Everything inside a racing quadcopter's body tube rides on this carrier, which slides in from the front. Datum: the ground under the middle of the rotors, nose toward -y.

- Tube: floor at z 10.5; half width 19.8 at y -90, 19.5 at y -25, 15.1 at y -10, 14.6 at the tail; ceiling 35.4 at y -10.
- M3 screws from below at (±9, ±61.5), (±9, ±80.5) and (0, -92.5), pulling up to 220 N each.
- Motor sockets, 11.5 x 5.2 x 9 mm, at (±6.4, ±73.2), pushed upward by their plugs.
- Board stack: M3 posts on a 30.5 mm square at y -50, underside z 14.8. The negative two, at (15.25, -34.75) and (-15.25, -65.25), take screws from below; the positive two have screw heads under the board.
- Video board: holes 19 x 50 mm apart, centred at y 16, underside z 16.6.
- Camera: 6 mm trunnions, 28 mm over their ends, at y -90, z 28.5, held by friction. An M3 screw enters each trunnion through the tube's flank.
- Battery plug, 15.6 x 8.2 mm: back at y -21.2, z 31.5, pointing 45° up and aft; 50 N pull.
- Clamp over that plug, which takes the pull: seat z 35.2, ST2.2 tapping screws at (±11.6, -17.2).
- Receiver, 18 x 12 x 4 mm: taped to the floor at y 51.
- Antenna bracket: seat z 15.5, screws (±2.8, 81).

2,000 a year.

So many seats at different heights call for one moulding. Glass-filled nylon keeps a 1.5 mm floor stiff and holds threaded inserts. Nearly everything stands up from the floor and tapers, so the mould opens straight.

The nine screws get 8 mm bosses with 4 mm holes for heat-set inserts. The 220 N pull draws an insert downward, onto the tube's floor, whose 3.3 mm holes are too small to let it out. It bears there on a ring of π/4 x (4² - 3.3²) = 4.0 mm², at 55 MPa, so this needs a pull test in the tube. Each motor socket is bonded in from below against a 1 mm ledge, which takes the push of the plug.

The camera sits between two 1.6 mm cheeks. Ribs run out from them almost to the tube's flanks, so the side screws squeeze flank, cheek and trunnion together. Small saddles hold the trunnions in line while the tray slides in.

A portal carries the battery plug in a sloping bed, with a lip behind it against the push. Its front and back lean 3°, where the mould halves shut on each other. Braces reach under the deck, so that the tube shares a pull on the plug.

CAD program (CadQuery, mm):

```python
"""Tray."""

import math
import cadquery as cq

FOOT_H, COVER_H, ARM_T = 2, 3, 3.5
ARM_Z = FOOT_H + COVER_H
BELLY_Z = ARM_Z + ARM_T
WALL = 2
FLOOR_Z = BELLY_Z + WALL
M3_CLEAR = 3.3
M2_PILOT = 1.8
SHUT_OFF = 3  # lean of the edges along which a mould's halves shut on each other
PIVOT_Y = -90
PIVOT_Z = 28.5
ARM_SCREW_X = 9
ARM_SCREW_YS = (61.5, 80.5)
HEAD_WELL_D = 6.2
PLUG_X, PLUG_Y = 6.4, 73.2
PLUG_L = 11.5
PLUG_W = 5.2
PLUG_RS = (1.5, 2.5)
SHROUD_T = 0.6
SOCKET_H = 9
PLUG_PLAY = 0.1
PLUG_LEDGE = 1
ROTORS = {"front left": (1, -1, -1, 93, -60), "front right": (-1, -1, 1, 90.5, -99), "rear right": (-1, 1, -1, 29, 12), "rear left": (1, 1, 1, 32, -26)}
NOSE_SCREW_Y = -92.5
TRUNNION_D = 6
TRUNNION_X = 14
TRAY_T, TRAY_FRONT_Y, TRAY_REAR_Y, TRAY_HALVES, TRAY_WAIST = 1.5, -98, 90, (18.3, 13.3), (-25, -17)
TRAY_TOP = FLOOR_Z + TRAY_T
BOSS_TOP = 14.6
BOSS_D = 8
INSERT_D = 4
SMALL_BOSS_D = 4.8
DRAFT = 0.6
RIB_T, RAIL_H = 1.2, 2.5
TRAY_WINDOWS = [(-49, 22, 20), (0, 10, 17), (26, 10, 26)]  # y, width, length
CHEEK_T, CHEEK_L, CHEEK_TOP, CHEEK_OUT, CHEEK_RIB_Y = 1.6, 10, 33.5, 19.6, 2.7
SADDLE_L, SADDLE_PLAY = 1.3, 0.05  # ribs on the cheeks, in which the camera's trunnions lie
PORTAL_Y, PORTAL_L, PORTAL_HALF, PORTAL_LEG, PORTAL_TOP, PORTAL_BEAM = -16.9, 8.6, 14.5, 1.9, 35.2, 1.8
BRACE_T, BRACE_YS = 1.6, (-25, -11)
XT60_W = 15.6
XT60_H = 8.2
XT60_Y, XT60_Z, XT60_RISE, XT60_PLAY = -21.2, 31.5, 45, 0.1  # middle of the battery plug's back; it points up and aft
BED_T = 1.6
BED_LIP = 1.3
CLAMP_SCREW = (11.6, -17.2)
STACK_Y = -50
STACK_HOLES = 30.5
STACK_Z = 14.8
POST_SEAT_Z = 12.8
VIDEO_Y = 16
VIDEO_Z = 16.6
VIDEO_HOLES = (19, 50)
RECEIVER_Y, RECEIVER_SIZE = 51, (18, 12, 4)
TAIL_WALL_Y = 88
TAIL_Z = 15.5
TAIL_HALF = 7.2
TAIL_SCREW = (2.8, 81)


def level(z):
    return cq.Workplane("XY", origin=(0, 0, z))


def polar(r, angle):
    return r * math.cos(math.radians(angle)), r * math.sin(math.radians(angle))


def slope(angle):
    return math.tan(math.radians(angle))


def outline(corners):
    """Corners as (u, v, radius), anticlockwise."""
    points = [c[:2] for c in corners]
    sketch = cq.Sketch().polygon(points + points[:1])
    for u, v, r in corners:
        if r:
            sketch = sketch.vertices(cq.selectors.NearestToPointSelector((u, v, 0))).fillet(r).reset()
    return sketch


def symmetric(half):
    """An outline from its right half."""
    return outline(half + [(-u, v, r) for u, v, r in reversed(half)])


def drafted(width, length, at, z, height, angle=DRAFT, ends=None):
    """A block that stands on z and narrows upward, or with a negative height hangs from it and narrows downward. Its front and back may lean by an angle of their own."""
    return (
        cq.Workplane("XY", origin=(at[0], at[1], z))
        .rect(width, length)
        .workplane(offset=height)
        .rect(width - 2 * abs(height) * slope(angle), length - 2 * abs(height) * slope(ends or angle))
        .loft(ruled=True)
    )


ARM_SCREWS = [(s * ARM_SCREW_X, y) for y in ARM_SCREW_YS for s in (1, -1)]
BELLY_SCREWS = [(x, end * y) for end in (-1, 1) for x, y in ARM_SCREWS] + [(0, NOSE_SCREW_Y)]
SOCKETS = [(side * PLUG_X, end * PLUG_Y) for side, end, *_ in ROTORS.values()]
PLUG_PORTS = [(0, end * PLUG_Y) for end in (-1, 1)]


def plug_section(grow=0, at=(0, 0)):
    """Outline of an MR30 housing, its round end away from the aircraft's middle."""
    x, y, (square, key) = PLUG_L / 2 + grow, PLUG_W / 2 + grow, (r + grow for r in PLUG_RS)
    left, right = (square, key) if at[0] >= 0 else (key, square)
    return outline([(at[0] + u, at[1] + v, r) for u, v, r in ((-x, -y, left), (x, -y, right), (x, y, right), (-x, y, left))])


POSTS = [(sx * STACK_HOLES / 2, sy * STACK_HOLES / 2) for sx, sy in ((1, 1), (-1, -1), (1, -1), (-1, 1))]
MINUS_POSTS, PLUS_POSTS = POSTS[:2], POSTS[2:]
VIDEO_SCREWS = [(sx * VIDEO_HOLES[0] / 2, VIDEO_Y + sy * VIDEO_HOLES[1] / 2) for sx in (1, -1) for sy in (1, -1)]
TAIL_SCREWS = [(side * TAIL_SCREW[0], TAIL_SCREW[1]) for side in (1, -1)]
CLAMP_SCREWS = [(side * CLAMP_SCREW[0], CLAMP_SCREW[1]) for side in (1, -1)]
BED_W = XT60_W + 2 * XT60_PLAY


def by_plug(along, above=0):
    """y and z of a point that lies so far along the battery plug from its back, and so far above its axis."""
    (ay, az), (ny, nz) = polar(along, XT60_RISE), polar(above, XT60_RISE + 90)
    return XT60_Y + ay + ny, XT60_Z + az + nz


def across_plug(corners, half=20):
    """A prism across the aircraft, from corners as (along, above)."""
    return cq.Workplane("YZ").polyline([by_plug(*corner) for corner in corners]).close().extrude(half, both=True)


def portal_block():
    return drafted(2 * PORTAL_HALF, PORTAL_L, (0, PORTAL_Y), TRAY_TOP, PORTAL_TOP - TRAY_TOP, ends=SHUT_OFF)


def portal_gate():
    """The opening under the battery plug, which the rear motor wires pass. The plug's bed and the clamp's bosses hang into it."""
    leg, back, under = PORTAL_HALF - PORTAL_LEG, -BED_T, -XT60_H / 2 - BED_T
    bed = across_plug([(back, under), (20, under), (20, 20), (back, 20)]).intersect(
        drafted(BED_W + 2 * BED_T, 20, (0, PORTAL_Y), PORTAL_TOP, -12)
    )
    beam_z = PORTAL_TOP - PORTAL_BEAM
    gate = (
        cq.Workplane("XZ", origin=(0, PORTAL_Y, 0))
        .polyline([(leg, TRAY_TOP), (leg - 0.25, beam_z), (0.25 - leg, beam_z), (-leg, TRAY_TOP)])
        .close()
        .extrude(PORTAL_L / 2 + 0.5, both=True)
        .cut(bed)
    )
    for x, y in CLAMP_SCREWS:
        boss = cq.Solid.makeCone(SMALL_BOSS_D / 2, SMALL_BOSS_D / 2 + 0.1, 7, cq.Vector(x, y, PORTAL_TOP - 7), cq.Vector(0, 0, 1))
        gate = gate.cut(cq.Workplane(obj=boss))
    return gate


def plug_bed():
    """The V that the battery plug lies in. Its low front lip takes the push, under the sleeved cups."""
    under, lip = -XT60_H / 2, BED_LIP - XT60_H / 2
    return across_plug([(0, under), (20, under), (20, 20), (-8, 20), (-8, lip), (0, lip)]).intersect(
        drafted(BED_W + 0.2, 20, (0, PORTAL_Y), PORTAL_TOP + 1, -9)
    )


def post_wells(posts, z, height):
    """Room for the heads of the screws in the stack's posts."""
    return (
        level(z)
        .pushPoints([(x * 1.25, STACK_Y + y) for x, y in posts])
        .slot2D(STACK_HOLES / 4 + HEAD_WELL_D, HEAD_WELL_D)
        .extrude(height)
    )


def socket_pocket(at):
    """Each motor socket is bonded in from below, against a ledge that takes the push."""
    mouth = plug_section(PLUG_PLAY + 0.05, at)
    end = plug_section(PLUG_PLAY - 0.05, at).moved(cq.Location((0, 0, SOCKET_H)))
    ledge = level(FLOOR_Z + SOCKET_H).placeSketch(plug_section(-SHROUD_T, at)).extrude(PLUG_LEDGE)
    return level(FLOOR_Z).placeSketch(mouth, end).loft(ruled=True).union(ledge)


wide, narrow = TRAY_HALVES
braced = PORTAL_HALF - PORTAL_LEG + BRACE_T
plate = symmetric([(wide, TRAY_FRONT_Y, 2), (wide, TRAY_WAIST[0] + 3, 3), (PORTAL_HALF, TRAY_WAIST[1], 3), (PORTAL_HALF, BRACE_YS[1] + 0.5, 0), (narrow, BRACE_YS[1] + 2, 0),
                   (narrow, TRAY_REAR_Y, 2)])
tray = level(FLOOR_Z).placeSketch(plate).extrude(TRAY_T)
for y, w, l in TRAY_WINDOWS:
    tray = tray.cut(level(FLOOR_Z).center(0, y).rect(w, l).extrude(TRAY_T).edges("|Z").fillet(3))

# rails
for y, gauge, length in (
    (RECEIVER_Y, 2 * narrow - RIB_T, RECEIVER_SIZE[1]),
    (VIDEO_Y, VIDEO_HOLES[0], VIDEO_HOLES[1]),
    (STACK_Y, STACK_HOLES, STACK_HOLES),
):
    tray = tray.union(level(TRAY_TOP).pushPoints([(-gauge / 2, y), (gauge / 2, y)]).rect(RIB_T, length).extrude(RAIL_H))

# bosses for the inserts and the video board; boss, spine and crossbar under the antenna bracket
tray = (
    tray.union(level(TRAY_TOP).pushPoints(BELLY_SCREWS).circle(BOSS_D / 2).extrude(BOSS_TOP - TRAY_TOP, taper=1))
    .union(level(TRAY_TOP).pushPoints(VIDEO_SCREWS).circle(SMALL_BOSS_D / 2).extrude(VIDEO_Z - TRAY_TOP, taper=1))
    .union(
        level(TRAY_TOP)
        .pushPoints([(0, TAIL_SCREW[1])])
        .slot2D(2 * TAIL_SCREW[0] + SMALL_BOSS_D + 0.4, SMALL_BOSS_D + 0.4)
        .extrude(TAIL_Z - TRAY_TOP, taper=1)
    )
    .union(drafted(BRACE_T, TAIL_WALL_Y - TAIL_SCREW[1], (0, (TAIL_WALL_Y + TAIL_SCREW[1]) / 2), TRAY_TOP, TAIL_Z - TRAY_TOP, 1))
    .union(drafted(2 * TAIL_HALF, BRACE_T, (0, TAIL_WALL_Y), TRAY_TOP, TAIL_Z - TRAY_TOP, 1))
)

# collars for the motor sockets
collar = cq.Sketch().rect(2 * narrow, PLUG_W + 2 * (PLUG_PLAY + RIB_T)).vertices().fillet(PLUG_RS[1] + RIB_T).reset()
for x, y in PLUG_PORTS:
    tray = tray.union(
        cq.Workplane("XY", origin=(x, y, TRAY_TOP)).placeSketch(collar).extrude(SOCKET_H + PLUG_LEDGE - TRAY_T, taper=DRAFT)
    )

# a seat under each corner of the stack: the negative posts are screwed down, and draw the positive ones onto theirs
tray = (
    tray.union(
        level(TRAY_TOP)
        .pushPoints([(math.copysign(wide - 3.8, x), STACK_Y + y) for x, y in POSTS])
        .rect(7.6, HEAD_WELL_D + 2 * RIB_T)
        .extrude(STACK_Z - TRAY_TOP, taper=1)
    )
    .cut(post_wells(MINUS_POSTS, FLOOR_Z, POST_SEAT_Z - FLOOR_Z))
    .cut(post_wells(PLUS_POSTS, TRAY_TOP, STACK_Z - TRAY_TOP))
)

# cheeks that grip the camera, ribbed out to the shell, with a saddle of three ribs for each trunnion
foot, trunnion = TRUNNION_X - (PIVOT_Z - TRAY_TOP) * slope(DRAFT), TRUNNION_D / 2
beside = trunnion + SADDLE_PLAY + RIB_T / 2
for side in (1, -1):
    cheek = (
        cq.Sketch()
        .push([(side * (foot + CHEEK_T / 2), 0)])
        .rect(CHEEK_T, CHEEK_L)
        .reset()
        .push([(side * (foot + CHEEK_OUT) / 2, y) for y in (-CHEEK_RIB_Y, CHEEK_RIB_Y)])
        .rect(CHEEK_OUT - foot, CHEEK_T)
        .reset()
        .clean()
    )
    tray = tray.union(
        cq.Workplane("XY", origin=(0, PIVOT_Y, TRAY_TOP)).placeSketch(cheek).extrude(CHEEK_TOP - TRAY_TOP, taper=DRAFT)
    )
    for y, top in ((-beside, PIVOT_Z + trunnion), (0, PIVOT_Z - trunnion), (beside, PIVOT_Z + trunnion)):
        tray = tray.union(
            drafted(SADDLE_L + 0.6, RIB_T + TRUNNION_X - foot, (side * (TRUNNION_X - SADDLE_L / 2 + 0.3), PIVOT_Y + y), TRAY_TOP, top - TRAY_TOP)
        )
tray = tray.cut(
    cq.Workplane("YZ", origin=(0, PIVOT_Y, PIVOT_Z))
    .moveTo(-M3_CLEAR / 2, 0)
    .threePointArc((0, -M3_CLEAR / 2), (M3_CLEAR / 2, 0))
    .lineTo(M3_CLEAR / 2 + 0.1, 6)
    .lineTo(-M3_CLEAR / 2 - 0.1, 6)
    .close()
    .extrude(wide, both=True)
)

# portal that carries the battery plug, and braces that reach under the deck, so that the shell takes a pull on it
tray = tray.union(portal_block())
for side in (1, -1):
    tray = tray.union(
        drafted(BRACE_T, BRACE_YS[1] - BRACE_YS[0], (side * (braced - BRACE_T / 2 + 0.1), sum(BRACE_YS) / 2), TRAY_TOP, PORTAL_TOP - TRAY_TOP)
    )
tray = (
    tray.cut(portal_gate())
    .cut(plug_bed())
    .cut(level(FLOOR_Z).center(0, PORTAL_Y).rect(2 * (PORTAL_HALF - PORTAL_LEG), PORTAL_L).extrude(TRAY_T))
    .cut(level(PORTAL_TOP).pushPoints(CLAMP_SCREWS).circle(M2_PILOT / 2).extrude(-5.8))
)

# holes
tray = tray.cut(
    level(FLOOR_Z)
    .pushPoints(BELLY_SCREWS)
    .circle(INSERT_D / 2)
    .pushPoints(TAIL_SCREWS + VIDEO_SCREWS)
    .circle(M2_PILOT / 2)
    .pushPoints([(x, STACK_Y + y) for x, y in MINUS_POSTS])
    .circle(M3_CLEAR / 2)
    .extrude(VIDEO_Z - FLOOR_Z)
)
for at in SOCKETS:
    tray = tray.cut(socket_pocket(at))

result = tray
```
